Please design the lower rear cover of a home robot's base. Shoes and furniture knock it. x is ahead of the robot's middle, y from its centre line, z above the floor.

- It rests on the chassis at z 29, which ends at x −175 and, beside the castors, at y ±80.
- Outside: back at x −187, flanks at y ±163, corner radius 34, leaning in 1° upward.
- It meets the upper covers at z 100 and the side covers at x −110, with gaps of 0.3 to 0.6. An oval panel on each flank covers, with its rim, x −170 to 10, z 39 to 117, corner radius 33.
- Castors swivel within 38 of x −133, y ±118.
- Six sensors, eyes 8 across, screw ear 9 aside: two look back at y ±100, z 62; two at y ±21, z 90; two at x −169, y ±145, z 40 look 45° outward and 45° down.
- Two charging contacts, 22 × 14 × 1, at y ±30, z 62, are pushed by the station.

300 a year.

A visible shell with this many seats suits moulded ABS, painted. One piece round the back keeps contacts and sensors in line.

The wall is 3.2 at the foot, where knocks land. The outside leans in by 1° and the inside opens upward by 0.6°, so it thins to about 1.3 at the upper edge and leaves the core freely. Slides form the back's holes and the edges at the ovals.

A foot 24 wide and 2.4 thick rests on the chassis, cut away where the castors swivel. Beside each castor only a strip 7 wide is left, and its end at x −110 lies 23 past the narrowest place. Its section modulus is about 23 mm³ and ABS yields at about 40 MPa, so if the end hung free, a sideways push of 23 × 40 / 23 = 40 N there would bend it for good, and a shoe pushes harder. A tongue on the side cover would add only about 30 N, as one screw and a strip 6 wide hold that cover's own end. So a steel pin backs each end. The chassis' designer is asked for an ear on each side, outside the castor's 38, from x −95 back to −118 and out to y ±159, with a pin 4 × 10 pressed in at x −113, y ±155, 6 proud. The chassis still lacks ears and pins, and until it has them the ends hang free, so they must be settled before this cover is made. The foot leaves room for the pin, and the wall lies 0.2 outside it. Of a push at the narrowest place, 20 behind the pin, about half goes to the pin, so the strip bears 23 × 40 / (20 / 2) = 92 N there; a harder kick just there can still bend it. Three posts, 9.5 high, take screws from below, so none shows.

Each sensor has an upright rib for its screw, drilled after moulding. The ribs are 4 to 5.3 thick and the wall 1.4 to 3.2, where 60% of the wall is the usual limit, so ribs that met it would leave sink marks outside. Each therefore stands 2 to 4 clear of the wall, still holds at least 2.4 of its screw, and is joined to the wall by a web. The web is 0.8 thick at its top and thickens downward with the wall, within 60% of it down to the rounded edge. The ribs' feet stand on that edge below about z 33, where a sink mark faces the floor. The four rear eyes look through 8.5 holes; the two corner eyes see the floor through windows in the foot.

The contacts lie in pockets 0.8 deep and stand 0.2 proud, so the station touches metal first. About 1.5 of wall stays behind them to take its push, with a 4 mm hole for the lead.

CAD program (CadQuery, mm):

```python
"""Tail cover. It carries the rear sensors and the charging contacts."""

import math
import cadquery as cq

RIGHT, LEFT = -1, 1
SIDES = (RIGHT, LEFT)
SEAM = 0.6  # gap between two covers
BIG_WALL = 2.4  # covers of base and body
DRAFT, LEAST_DRAFT, SHUT_OFF = 1, 0.6, 3  # of moulded walls; of those that must look parallel; of edges where steel shuts on steel
BASE_REAR, BASE_FRONT, BASE_HALF = -187, 187, 163
BASE_REAR_R = 34
BASE_BOTTOM_R = 10
NOSE_TOP, HAUNCH_TOP = 76, 123
BASE_FLANGE = 24  # width of the foot that rests on the chassis
SILL_X, SILL_TOP = -110, 53
SKIRT_WALL = 3.2  # of sills and tail cover at their foot; it thins upward
POD_X = (-168, 8)
POD_Z = (41, 115)
POD_R = 31
POD_RIM = 2
PILOT = {2.2: 1.7, 2.9: 2.3}  # for screws that cut their own thread in plastic
CHASSIS_Z, CHASSIS_T = 25, 4
CHASSIS_TOP = CHASSIS_Z + CHASSIS_T
CASTORS = [(-133, s * 118) for s in SIDES]
CASTOR_ROOM = 38
END_PIN = (-113, 155)  # a steel pin of 4 on the chassis backs each flank's end
EYES = {"corner": ((-169, 145, 40), 135, 45), "behind": ((-179, 100, 62), 180, LEAST_DRAFT), "dock": ((-178, 21, 90), 180, LEAST_DRAFT)}
SENSOR_D, SENSOR_EAR, SENSOR_PILOT_L = 8, 9, 5.2  # a sensor's eye, from there to its screw, and that screw's hole
EYE_RIB_T, WEB_T, WEB_DRAFT = 2.4, 0.8, 0.5  # a sensor's rib reaches so far toward the wall; a web joins them, within 60% of the wall
TAIL_EYES = ("corner", "behind", "dock")
TAIL_POSTS = [(-168, y) for y in (-70, 0, 70)]
COVER_POST_H = 9.5
CONTACT_Y, CONTACT_Z, CONTACT_SIZE = 30, 62, (22, 14, 1)
FAR = 600


def mid(span):
    return (span[0] + span[1]) / 2


def long(span):
    return abs(span[1] - span[0])


def slope(degrees):
    return math.tan(math.radians(degrees))


def oblong(xs, ys, r=0, grow=0):
    """A rectangle between two spans, with round corners."""
    outline = cq.Sketch().push([(mid(xs), mid(ys))]).rect(long(xs) + 2 * grow, long(ys) + 2 * grow).reset()
    return outline.vertices().fillet(r + grow) if r else outline


def tapered(outline, span, draft=DRAFT):
    """A prism with draft: outline(0) at the first height, growing toward the second."""
    first = outline(0).moved(cq.Location((0, 0, span[0])))
    second = outline(long(span) * slope(draft)).moved(cq.Location((0, 0, span[1])))
    return cq.Workplane("XY").placeSketch(first, second).loft(ruled=True)


def base_plan(inset):
    return oblong((BASE_REAR, BASE_FRONT), (-BASE_HALF, BASE_HALF), BASE_REAR_R, -inset)


def base_skin(wall=0):
    skin = tapered(lambda grow: base_plan(wall - grow), (CHASSIS_TOP + wall, HAUNCH_TOP), draft=-DRAFT)
    return skin.faces("<Z").edges().fillet(BASE_BOTTOM_R - wall)


def skirt_room():
    """It opens upward."""
    room = tapered(lambda grow: base_plan(SKIRT_WALL - grow), (CHASSIS_TOP + BIG_WALL, HAUNCH_TOP), draft=LEAST_DRAFT)
    return room.faces("<Z").edges().fillet(BASE_BOTTOM_R - SKIRT_WALL)


def tail_side():
    """All behind the short joint under each oval, up to the seam under the haunch."""
    top = HAUNCH_TOP + SILL_TOP - NOSE_TOP - SEAM / 2
    edge = [(SILL_X - SEAM / 4 - (z - CHASSIS_TOP) * slope(DRAFT), z) for z in (0, top)]
    oval = cq.Workplane("XZ").placeSketch(oblong(POD_X, POD_Z, POD_R, POD_RIM + SEAM)).extrude(FAR, both=True)
    return cq.Workplane("XZ").polyline(edge + [(-FAR, top), (-FAR, 0)]).close().extrude(FAR, both=True).cut(oval)


def pegs(d, places, draft=DRAFT):
    """Round bosses or cores with draft, from the chassis up: d across at their top."""
    return (
        cq.Workplane("XY", origin=(0, 0, CHASSIS_TOP))
        .pushPoints(places)
        .circle(d / 2 + COVER_POST_H * slope(draft))
        .extrude(COVER_POST_H, taper=draft)
    )


def eye_at(name):
    """A left sensor's place: its z is the way it looks, its x points to its screw."""
    at, bearing, dip = EYES[name]
    ahead, aside, level = math.cos(math.radians(bearing)), math.sin(math.radians(bearing)), math.cos(math.radians(dip))
    return cq.Plane(origin=at, xDir=(-aside, ahead, 0), normal=(ahead * level, aside * level, -math.sin(math.radians(dip))))


def eye_plan(name, xs, ys, grow, r=1):
    """A rectangle on the floor under a left sensor: x along its bearing, y toward its screw."""
    (x, y, _), bearing, _ = EYES[name]
    return oblong(xs, ys, r, grow).moved(cq.Location((x, y, 0), (0, 0, 1), bearing))


def eye_rib(name):
    """An upright rib for a left sensor's screw. It stands clear of the visible wall, and a thin web joins them."""
    heights = (EYES[name][0][2] + 3, CHASSIS_TOP)
    rib = tapered(lambda grow: eye_plan(name, (-3, EYE_RIB_T), (SENSOR_EAR - 2, SENSOR_EAR + 2), grow), heights, draft=LEAST_DRAFT)
    web = tapered(lambda grow: eye_plan(name, (1, 8), (SENSOR_EAR - WEB_T / 2, SENSOR_EAR + WEB_T / 2), grow, 0), heights, draft=WEB_DRAFT)
    before_eye = cq.Workplane(eye_at(name)).rect(FAR, FAR).extrude(FAR)
    return rib.union(web).intersect(before_eye).intersect(base_skin(1))


def floor_window(name):
    """A left sensor sees the floor through it."""
    return tapered(lambda grow: eye_plan(name, (0, 14), (-SENSOR_D / 2 - 0.3, SENSOR_D / 2 + 0.3), grow), (CHASSIS_TOP + 7, CHASSIS_Z), draft=SHUT_OFF)


def eye_hole(name):
    return cq.Workplane(eye_at(name)).circle((SENSOR_D + 0.5) / 2).extrude(25)


def eye_pilot(name):
    return cq.Workplane(eye_at(name)).center(SENSOR_EAR, 0).circle(PILOT[2.2] / 2).extrude(SENSOR_PILOT_L)


def contact_outline(grow=0):
    return oblong((-CONTACT_SIZE[0] / 2, CONTACT_SIZE[0] / 2), (-CONTACT_SIZE[1] / 2, CONTACT_SIZE[1] / 2), 3, grow)


CONTACT = cq.Plane(
    origin=(BASE_REAR + 0.8 + (CONTACT_Z - CHASSIS_TOP) * slope(DRAFT), CONTACT_Y, CONTACT_Z),
    xDir=(0, 1, 0),
    normal=(-1, 0, slope(DRAFT)),
)
drilled = True

# the wall, with the foot that rests on the chassis
cover = (
    base_skin()
    .cut(skirt_room())
    .intersect(tail_side())
    .cut(cq.Workplane("XY").placeSketch(base_plan(BASE_FLANGE)).extrude(CHASSIS_TOP + 5))
    .cut(cq.Workplane("XY").pushPoints(CASTORS).circle(CASTOR_ROOM).extrude(CHASSIS_TOP + 6))
)

# room for the pins; the wall lies 0.2 outside them
pin_room = cq.Workplane("XY", origin=(END_PIN[0] - 3, END_PIN[1] - 8, 0)).box(
    SILL_X - END_PIN[0] + 3, 10.2, CHASSIS_TOP + 6, centered=False
)
cover = cover.cut(pin_room).cut(pin_room.mirror("XZ"))

# posts that stand on the chassis, for screws from below
cover = cover.union(pegs(6.5, TAIL_POSTS))
for name in TAIL_EYES:
    rib = eye_rib(name)
    cover = cover.union(rib).union(rib.mirror("XZ"))
cover = cover.cut(pegs(PILOT[2.9] - 0.1, TAIL_POSTS, draft=LEAST_DRAFT))

# openings of the left side, and their mirror images
openings = [floor_window("corner"), *[eye_hole(name) for name in TAIL_EYES[1:]]]
openings.append(cq.Workplane(CONTACT).placeSketch(contact_outline(0.2)).extrude(2))
openings.append(cq.Workplane(CONTACT).circle(2).extrude(-5))
if drilled:
    openings += [eye_pilot(name) for name in TAIL_EYES]
for opening in openings:
    cover = cover.cut(opening).cut(opening.mirror("XZ"))

result = cover
```
